- This shaft takes torque from a belt pulley on one side of a robot's wrist to a gear unit's pinion on the other. It passes through the middle of a hollow 35 mm shaft that turns separately.
- Datum: the wrist's middle plane, positive toward the pulley.
- Pulley: 20 mm bore, from 180 to 204 mm.
- Pinion: 20 mm bore, from −87 to −47 mm; slid on last, with retaining compound.
- Two needle bearings without inner rings, 20 mm bore, at 0.5 to 20.5 and 132 to 152 mm. A lip seal lies beside the first. The shaft enters pinion end first.
- Hubs have room for parallel keys 6 × 6 × 20 mm; keep these under 75 MPa at rated torque.
- Torque: 37 Nm rated, 112 Nm peak, both ways.
- A collar grips the shaft from −18 to −4 mm, with an M6 set screw.
- Oil at the pinion end. One per wrist, 600 a year.

The needles run straight on the shaft, so the surface decides the steel: C45, cut from bar, keyseated, hardened under the needles and the seal's lip, and ground. Under the collar it stays soft, so that the set screw can bite. It is solid, 20 mm nominal and 289 mm long. With plain ends it couldn't turn between centres for the grinding, so each end has a 60° centre hole, 3.5 mm across and 3 mm deep, drilled first.

Three ground diameters let everything pass in order. The pinion end is 19.97 mm, to slide; the journals are 19.99 mm; the pulley seat is 20.012 mm, a light press fit. The pinion end starts with a 3 mm long cone, which lifts the seal's lip on without cutting it. The two keyseats behind the cone could still cut the lip: fill them with plastic keys, dressed flush with the round, until the shaft is through.

One key per hub is too little. 37 Nm at 10 mm radius is 3.7 kN; on 14 × 2.5 mm of key flank that is 106 MPa. Two keys, opposite each other, would bring it to 53 MPa if they shared evenly. They don't, so only three quarters of the pair is counted: 70 MPa, still under 75. They leave a 13 mm core between the seats. That core alone would see 86 MPa in shear at rated torque. At the 112 Nm peak it would see 260 MPa, more than C45 bears, but the steel beside the seats carries too: an oval of 13 × 20 mm fits between them and sees 169 MPa. Normalised C45 yields in shear at about 176 MPa.

No keyseat lies under a needle bearing.

The part in CadQuery (millimetres):

```python
"""A5 input shaft."""

import cadquery as cq

PRESS = 0.012

PULLEY_W = 24
SHAFT_D = 20
JOURNAL = 19.99
SLIDING = 19.97
LEAD_IN = (1.7, 3)
CENTRE_HOLE = 3  # depth of the 60 degree centre hole in each end, for grinding
KEY_W, KEY_L, KEY_SEAT = 6, 20, 3.5  # DIN 6885-1; 75 MPa at most at rated torque
SIDE_BELT = 180  # where the belt pulleys start, out from the wrist's middle plane
MID_PULLEY = PULLEY_W / 2

start, end = -85, SIDE_BELT + PULLEY_W
steps = [(SLIDING, -46), (JOURNAL, SIDE_BELT), (SHAFT_D + PRESS, end)]  # each diameter, and where it ends
keys = (-67, SIDE_BELT + MID_PULLEY)

rim = CENTRE_HOLE / 3 ** 0.5  # the centre holes' radius at the shaft's ends
profile = [
    (0, start + CENTRE_HOLE),
    (rim, start),
    (SLIDING / 2 - LEAD_IN[0], start),
    (SLIDING / 2, start + LEAD_IN[1]),
    (SLIDING / 2, steps[0][1]),
    (JOURNAL / 2, steps[0][1]),
    (JOURNAL / 2, steps[1][1]),
    (steps[2][0] / 2, steps[1][1]),
    (steps[2][0] / 2, end),
    (rim, end),
    (0, end - CENTRE_HOLE),
]
shaft = cq.Workplane("XZ").polyline(profile).close().revolve(360, (0, 0, 0), (0, 1, 0))

keyseats = (
    cq.Workplane("YZ", origin=(SHAFT_D / 2 - KEY_SEAT, 0, 0))
    .pushPoints([(0, z) for z in keys])
    .slot2D(KEY_L, KEY_W, 90)
    .extrude(KEY_SEAT + 1)
)

result = shaft.cut(keyseats).cut(keyseats.mirror("YZ"))
```
